- Holds a nine-pole D-sub socket to a front panel from behind, where no spanner reaches.
- Datum: the socket's centre on the panel's rear face.
- Panel: 2.5 mm thick, opening 19.5 x 11.5 mm.
- The socket's shell passes through, 19 x 10.6 mm, and reaches 6.5 mm behind the panel.
- Two M3 jack screws at 12.5 mm left and right of centre reach 4.5 mm behind the panel.
- A ledge lies 11.5 mm below centre.
- Load: a hand plugging and unplugging a cable.
- Two per machine, 240 a year.

Two loose M3 nuts would have to be held behind the panel, so one plate carries both threads. It is laser cut from 4 mm aluminium 5052, then drilled and tapped. Four millimetres give each thread eight turns and let the jack screws end 0.5 mm proud.

The opening repeats the panel's 19.5 x 11.5 mm. The socket's shell passes through it with little play and keeps the plate from turning while the screws go in. Between opening and thread only 1.25 mm of metal remains, which is enough for hand-tightened jack screws but not for more.

At 38 x 20 mm the plate bears on the panel all round the opening and stays 1.5 mm above the ledge.

The model, in FreeCAD:

```python
"""Socket nut plate."""

import FreeCAD as App
import Part
from FreeCAD import Vector

SOCKET_CUT = (19.5, 11.5)
SOCKET_SCREWS = 25


def both(half):
    return -half, half


def rounded_box(length, width, height, radius):
    """A box centred on the z axis, standing on z = 0, with rounded upright edges."""
    box = Part.makeBox(length, width, height, Vector(-length / 2, -width / 2, 0))
    upright = [e for e in box.Edges if abs(e.CenterOfMass.z - height / 2) < 1e-6]
    return box.makeFillet(radius, upright)


def drilled(shape, points, d, depth):
    """Round holes straight down from the points."""
    holes = [Part.makeCylinder(d / 2, depth, Vector(*p), Vector(0, 0, -1)) for p in points]
    return shape.cut(holes)


NUT_PLATE = (38, 20, 4)

length, width, t = NUT_PLATE
plate = rounded_box(length, width, t, 3)
plate = plate.cut(rounded_box(*SOCKET_CUT, t, 2.5))
plate = drilled(plate, [(x, 0, t) for x in both(SOCKET_SCREWS / 2)], 3, t)

result = plate.removeSplitter()
Part.show(result)
```
